Hollow shaft for a servo joint: it joins rotor, brake and wave generator, and turns at up to 3,838 rpm with 6.2 N m and up to 420 N of thrust. A tube 32 across runs inside it without touching. Millimetres; z from the module's rear face, angles from +x.

- Encoder hub: seats on the rear end, z 23, bore 45; M3 on 39 at 60, 180, 300°, 3 mm dowel at 0°.
- Brake disc: z 34 to 36.6, hexagonal hole 42.1 across flats, must slide.
- Bearings 45 x 58 x 7: from z 41.5 and z 74.3. The front one takes thrust both ways. Snap rings SW 45, 1.5 thick, hold them, from z 40 and z 81.3.
- Rotor: bore 50, z 49.5 to 68.5, key 4 wide at 0°.
- Shaft seal: 45, z 84.5 to 91.5.
- Wave generator: bore 44, z 93.5 to 100, seated on the front end; M3 on 39 at n60°, dowel at 30°.

Make 600 a year.

Stress is no concern: 6.2 N m in the 44 x 33 nose gives about 0.5 MPa, before its threads are counted. What counts is that all seats run true and that the seal doesn't wear a groove. So the shaft is C45, turned from hollow bar, hardened under the seal's lip and ground in one holding.

The 33 bore leaves 0.5 round the tube. The rotor's seat is 0.06 over its bore for a press fit, and a collar 54 across stops it at z 68.5. Each bearing sits between a 48.5 shoulder and a snap ring groove, so the front one can pass thrust both ways. The seal's track is 0.05 under the journals, and the front bearing passes over it without scraping.

Six flats, 42 across and reaching to z 38, drive the brake disc and let it slide. Round lands remain between them and centre the encoder hub. Both ends have threads 7.5 deep and a reamed dowel hole.

The model, in build123d:

```python
"""Motor shaft."""

import math
from build123d import *

def polar(radius, angle):
    return radius * math.cos(math.radians(angle)), radius * math.sin(math.radians(angle))


def bolt_circle(diameter, count, first=0):
    return [polar(diameter / 2, first + 360 * k / count) for k in range(count)]


SLIP = 0.04  # off a seal's track, which a bearing's ring passes over
SNUG = 0.01  # off the encoder hub's pilot, which slides into its bore: held to js5, it lies within h6
TIGHT = 0.01  # on the bearings' journals and the wave generator's pilot: held to js5, they lie as k5
ROTOR_PRESS = 0.06
NIP = 0.2  # the front bearing stands so far proud of its bore, and its retainer clamps even the narrowest that ISO 492 allows
EDGE = 0.3
LEAD = 0.4
M3 = 3
M3_CORE = 2.5
RUN_OUT = 1.5  # drilled beyond a blind thread
DOWEL = 3
DOWEL_DRILL = 2.8
REAM_RUN_OUT = 0.8
KEY_W = 4
KEY_L = 12
KEY_SUNK = 2.5
NOSE_D = 44
WAVE_HUB_Z = 93.5
STATOR_TOP = 68
END_TURNS = 3.5
WINDING_CLEAR = 3
ROTOR_BORE = 50
ROTOR_Z = 49.5
ROTOR_TOP = 68.5
JOURNAL_D = 45
BEARING_W = 7
INNER_SHOULDER = 48.5
REAR_BEARING_Z = 41.5
WALL_Z = STATOR_TOP + END_TURNS + WINDING_CLEAR
FRONT_BEARING_Z = WALL_Z - NIP
REAR_BEARING_TOP, FRONT_BEARING_TOP = REAR_BEARING_Z + BEARING_W, FRONT_BEARING_Z + BEARING_W
SHAFT_BORE, SHAFT_Z, SHAFT_TOP, SHAFT_PCD, COLLAR_D, COLLAR_TOP = 33, 23, 100, 39, 54, 71
SNAP_GROOVE_D = 43.8
SNAP_T = 1.5
SNAP_PLAY = 0.1
SNAP_GROOVES = [REAR_BEARING_Z - SNAP_T, FRONT_BEARING_TOP - SNAP_PLAY]  # a groove's play lies under its bearing, so the ring stands close
DRIVE_AF, DRIVE_TOP = 42, 38  # six flats on the shaft's rear end drive the brake's disc
WAVE_SCREWS, WAVE_DOWEL = bolt_circle(SHAFT_PCD, 6), [polar(SHAFT_PCD / 2, 30)]
HUB_SCREWS, HUB_DOWEL = bolt_circle(SHAFT_PCD, 3, 60), [polar(SHAFT_PCD / 2, 0)]  # the dowel keeps the commutation angle
ROTOR_KEY_Z, SHAFT_THREAD, SHAFT_DOWEL_DEPTH = 59, 7.5, 5.5
JOURNAL_FIT = JOURNAL_D + TIGHT
SHAFT_OUTSIDE = [
    (JOURNAL_D - SNUG, SHAFT_Z, LEAD), (JOURNAL_D - SNUG, REAR_BEARING_Z - 1),  # pilot of the encoder's hub
    (JOURNAL_FIT, REAR_BEARING_Z - 0.5), (JOURNAL_FIT, REAR_BEARING_TOP),
    (INNER_SHOULDER, REAR_BEARING_TOP), (INNER_SHOULDER, ROTOR_Z),
    (ROTOR_BORE + ROTOR_PRESS, ROTOR_Z, EDGE), (ROTOR_BORE + ROTOR_PRESS, ROTOR_TOP),
    (COLLAR_D, ROTOR_TOP, EDGE), (COLLAR_D, COLLAR_TOP, EDGE), (INNER_SHOULDER, COLLAR_TOP), (INNER_SHOULDER, FRONT_BEARING_Z),
    (JOURNAL_FIT, FRONT_BEARING_Z), (JOURNAL_FIT, FRONT_BEARING_TOP + 0.5),
    (JOURNAL_D - SLIP, FRONT_BEARING_TOP + 1), (JOURNAL_D - SLIP, WAVE_HUB_Z - 1.8),  # track of the seal, and its lead-in
    (NOSE_D + TIGHT, WAVE_HUB_Z - 0.5), (NOSE_D + TIGHT, SHAFT_TOP, 0.5)]  # pilot of the wave generator
SHAFT_INSIDE = [(SHAFT_BORE, SHAFT_Z, EDGE), (SHAFT_BORE, SHAFT_TOP, EDGE)]


def half_section(outside, inside):
    """Both outlines as points (radius, height), with their chamfers cut; the inner one runs back to the rear."""
    corners = outside + inside[::-1]
    points = [Vector(c[0] / 2, c[1]) for c in corners]
    outer, inner = [], []
    for k, (corner, point) in enumerate(zip(corners, points)):
        neighbours = (points[k - 1], points[(k + 1) % len(points)])
        cut = [point + (n - point).normalized() * corner[2] for n in neighbours] if len(corner) > 2 else [point]
        (outer if k < len(outside) else inner).extend((p.X, p.Y) for p in cut)
    return outer, inner


def turned(outside, inside):
    """The sketch to revolve about z."""
    outer, inner = half_section(outside, inside)
    with BuildSketch(Plane.XZ) as sketch:
        Polygon(*outer, *inner, align=None)
    return sketch.sketch


def annulus(outer, inner, start, end, edge=0):
    """The sketch of a plain ring, to revolve about z."""
    broken = (edge,) if edge else ()
    return turned([(outer, start, *broken), (outer, end, *broken)], [(inner, start, *broken), (inner, end, *broken)])


def from_front(points, z):
    """Places whose holes and screws point to the rear."""
    return [Location((x, y, z)) for x, y in points]


def from_rear(points, z):
    """Places whose holes and screws point to the front."""
    return [Location((x, y, z), (180, 0, 0)) for x, y in points]


def radial(angle, radius, z):
    """A place whose z points away from the axis, and whose x lies level."""
    return Plane((*polar(radius, angle), z), x_dir=(*polar(1, angle + 90), 0), z_dir=(*polar(1, angle), 0)).location


def holes(places, diameter, depth=None):
    with Locations(*places):
        Hole(diameter / 2, depth)


def tapped_m3(places, depth):
    holes(places, M3, depth)
    holes(places, M3_CORE, depth + RUN_OUT)


def reamed(places, depth):
    holes(places, DOWEL, depth)
    holes(places, DOWEL_DRILL, depth + REAM_RUN_OUT)


KEY = radial(0, ROTOR_BORE / 2 - KEY_SUNK, ROTOR_KEY_Z)

with BuildPart() as shaft:
    revolve(turned(SHAFT_OUTSIDE, SHAFT_INSIDE), Axis.Z)
    for z in SNAP_GROOVES:
        revolve(annulus(INNER_SHOULDER, SNAP_GROOVE_D, z, z + SNAP_T + SNAP_PLAY), Axis.Z, mode=Mode.SUBTRACT)
    with BuildSketch(Plane.XY.offset(SHAFT_Z)):
        Circle(COLLAR_D / 2)
        RegularPolygon(DRIVE_AF / 2, 6, major_radius=False, mode=Mode.SUBTRACT)
    extrude(amount=DRIVE_TOP - SHAFT_Z, mode=Mode.SUBTRACT)
    with BuildSketch(Plane(KEY)):
        SlotOverall(KEY_L, KEY_W, rotation=90)
    extrude(amount=KEY_W, mode=Mode.SUBTRACT)
    tapped_m3(from_front(WAVE_SCREWS, SHAFT_TOP) + from_rear(HUB_SCREWS, SHAFT_Z), SHAFT_THREAD)
    reamed(from_front(WAVE_DOWEL, SHAFT_TOP) + from_rear(HUB_DOWEL, SHAFT_Z), SHAFT_DOWEL_DEPTH)

result = shaft.part
```
